Customers bolt their tools to this last part of a robot arm. It also houses a small circuit board.

Datum: the face toward the arm, z = 0; the tool is at -z.

- Arm side: hub 92 mm in diameter with a spigot of 47.95 × 4 mm, bored out to 38 mm; eight M4 threads, 8 mm deep, on a 64 mm circle, the first at 22.5°; a 4 mm dowel at 0° on the same circle.
- Tool side: ISO 9409-1-63-4-M6, with a 40 mm recess, four M6 at 45° and a 6 mm dowel at 0° on the 63 mm circle.
- Board: 46 mm in diameter, four M2.5 screws on a 37 mm circle at 45°. With film and plug it stands 9.1 mm high, the plug within 14 mm of the axis; a second plug hangs 6 mm below it, within 13.5 mm of the axis.
- An air hose passes through.
- Loads: 354 N pull, 50 N m bending, 113 N m twist.
- It must come off without opening the arm. 200 a year.

To come off by itself, the flange is screwed on from the tool's side. Eight M4 screws sit 7 mm deep in counterbores, so their heads stay below the tool face. The most loaded one sees 4 × 50 / (8 × 0.064) + 354 / 8 = 435 N.

The thickness adds up from its contents. A 48 mm pocket, 12 mm deep, takes the board and centres on the arm's spigot. The spigot leaves 8 mm of that depth, so the upper plug stands 1.1 mm inside its bore. The tool recess is 6 mm deep. The 8 mm web between them holds the M2.5 threads, which makes 26 mm. A 28 mm throat lets the lower plug and the hose through.

The eight M4 holes lie between the M6 holes and the dowel, with over 5 mm of metal from edge to edge. The M6 threads are 14 mm deep, more than two diameters, as tools are changed often. It is turned from 6061-T6 bar, then drilled and tapped from both sides.

CAD program (CadQuery, mm):

```python
"""Tool flange."""

import cadquery as cq

PITCH = {2.5: 0.45, 3: 0.5, 4: 0.7, 5: 0.8, 6: 1, 8: 1.25, 10: 1.5, 12: 1.75, 16: 2, 20: 2.5}
CLEARANCE = {2.5: 2.7, 3: 3.4, 4: 4.5, 5: 5.5, 6: 6.6, 8: 9, 10: 11, 12: 13.5}
COUNTERBORE = {3: 6.5, 4: 8, 5: 9.5, 6: 11, 8: 14, 10: 18, 12: 20}
POINT = 0.3  # height of a 118 degree drill point, in diameters
LEAD = 0.5  # lead-in chamfer
WRIST_BRANCH_D, WRIST_PILOT = 92, 48
WRIST_COLLAR_CIRCLE, WRIST_COLLAR_M, WRIST_COLLAR_N = 64, 4, 8
WRIST_DOWEL = 4
BOARD_SCREW_CIRCLE = 37
TOOL_FLANGE_T, TOOL_POCKET, TOOL_THROAT = 26, 12, 28
FLANGE_SCREW_SUNK = 7
ISO_CIRCLE = 63
ISO_PILOT = 40
ISO_DOWEL = 6


def blind_hole(mouth, d, depth, core, core_depth):
    """A blind hole's cutter, going down from the origin: d to depth, then the core drill and its point."""
    return (
        cq.Workplane("XZ")
        .polyline([(0, 0), *mouth, (d / 2, -depth), (core / 2, -depth), (core / 2, -core_depth), (0, -core_depth - POINT * core)])
        .close()
        .revolve(360, (0, 0, 0), (0, 1, 0))
        .val()
    )


def tapped_hole(d, depth):
    core = round(d - PITCH[d] + 0.001, 1)
    return blind_hole([(d / 2, 0)], d, depth, core, depth + 2 * PITCH[d])


def dowel_hole(d, depth):
    core = round(d - 0.2 + 0.001, 1)
    countersink = d + 0.6
    return blind_hole([(countersink / 2, 0), (d / 2, (d - countersink) / 2)], d, depth, core, depth + 1)


def drill(plane, d, count, first, tool):
    """Cutters on a bolt circle, going into the face of the plane."""
    return cq.Workplane(plane).polarArray(d / 2, first, 360, count).eachpoint(lambda place: tool.moved(place))


arm_face = cq.Plane(origin=(0, 0, 0), xDir=(1, 0, 0), normal=(0, 0, 1))
pocket_floor = cq.Plane(origin=(0, 0, -TOOL_POCKET), xDir=(1, 0, 0), normal=(0, 0, 1))
tool_face = cq.Plane(origin=(0, 0, -TOOL_FLANGE_T), xDir=(1, 0, 0), normal=(0, 0, -1))

r, face = WRIST_BRANCH_D / 2, -TOOL_FLANGE_T
flange = (
    cq.Workplane("XZ")
    .polyline([
        (r - 1.5, face), (r, face + 1.5),
        (r, -LEAD), (r - LEAD, 0),
        (WRIST_PILOT / 2 + LEAD, 0), (WRIST_PILOT / 2, -LEAD),
        (WRIST_PILOT / 2, -TOOL_POCKET),
        (TOOL_THROAT / 2 + LEAD, -TOOL_POCKET), (TOOL_THROAT / 2, -TOOL_POCKET - LEAD),
        (TOOL_THROAT / 2, face + 6),
        (ISO_PILOT / 2, face + 6),
        (ISO_PILOT / 2, face + LEAD), (ISO_PILOT / 2 + LEAD, face),
    ])
    .close()
    .revolve(360, (0, 0, 0), (0, 1, 0))
)

# From the arm's side
flange = (
    flange
    .cut(drill(arm_face, WRIST_COLLAR_CIRCLE, 1, 0, dowel_hole(WRIST_DOWEL - 0.02, WRIST_DOWEL + 1)))
    .cut(drill(pocket_floor, BOARD_SCREW_CIRCLE, 4, 45, tapped_hole(2.5, 5.2)))
)

# From the tool's side
flange = (
    flange
    .cut(drill(tool_face, ISO_CIRCLE, 4, 45, tapped_hole(6, 14)))
    .cut(drill(tool_face, ISO_CIRCLE, 1, 0, dowel_hole(ISO_DOWEL - 0.02, 8)))
    .copyWorkplane(cq.Workplane(tool_face))
    .polarArray(WRIST_COLLAR_CIRCLE / 2, 180 / WRIST_COLLAR_N, 360, WRIST_COLLAR_N)
    .cboreHole(CLEARANCE[WRIST_COLLAR_M], COUNTERBORE[WRIST_COLLAR_M], FLANGE_SCREW_SUNK)
)

result = flange
```
